An outdoor robot has a sheet deck with a rectangular hatch, and a lid with down-turned skirts over it. At each corner something must centre the lid and take its side load, up to 345 N when a snagged hose pulls at it.

From the hatch's centre, the upstanding rim has its outer faces at x = 291.5 and y = 193.5, joined by an outside radius of 3. The skirts' inner faces are at x = 316 and y = 215. Two bend-relief slots, 1.5 mm wide, run out under the rim into the deck: one starts at x = 274.5 and reaches y = 196.5, the other starts at y = 176.5 and reaches x = 294.5. They leak, so the same part should close them. There is 10 mm of height above the deck. Four per robot, 800 a year.

One flat L-shaped plate does both jobs. It lies on the deck round the outside of the rim's corner, with a 3 mm inner radius to match. Its legs run back to x = 274.5 and y = 176.5, so they cover both relief slots; each slot is then filled with weld from below against the plate.

The outer edges are at x = 315 and y = 214, which leaves the lid 1 mm of play on each side.

I use 4 mm 5052, laser-cut, because it welds to a sheet deck and needs no bend. The straight edge that meets the long skirt is 33.5 mm, so 345 N presses with 2.6 N/mm² (345 / (33.5 × 4)). The outer corner has a 5 mm radius, to clear the inside of the lid's corner.

The part in CadQuery (millimetres):

```python
"""Lid guide. Lies on the deck round the outside of a hatch corner, over both reliefs; each is plug-welded against it from below and dressed flush."""

import cadquery as cq

BODY_X = 318
SKIN_T = 1.5
HATCH_X, HATCH_Y, UPSTAND = 290, 192, 15.5
LID_Y = 217
LID_T = 2
GUIDE_T, GUIDE_PLAY = 4, 1  # a plate at each corner of the deck shuts the upstands' reliefs and centres the lid by its skirts
DECK_X, GUIDE_Y = BODY_X - LID_T - GUIDE_PLAY, LID_Y - LID_T - GUIDE_PLAY  # the ledge outside the rim drains past the deck's ends

x, y = HATCH_X + SKIN_T, HATCH_Y + SKIN_T
x_end, y_end = HATCH_X - UPSTAND, HATCH_Y - UPSTAND
guide = (
    cq.Workplane("XY")
    .workplane(offset=-GUIDE_T / 2)
    .polyline([(x, y_end), (DECK_X, y_end), (DECK_X, GUIDE_Y), (x_end, GUIDE_Y), (x_end, y), (x, y)])
    .close()
    .extrude(GUIDE_T)
)
guide = guide.edges(cq.selectors.NearestToPointSelector((x, y, 0))).fillet(2 * SKIN_T)
guide = guide.edges("|Z and >X and >Y").fillet(5)
guide = guide.edges("|Z and ((>X and <Y) or (<X and >Y))").fillet(2)

result = guide
```
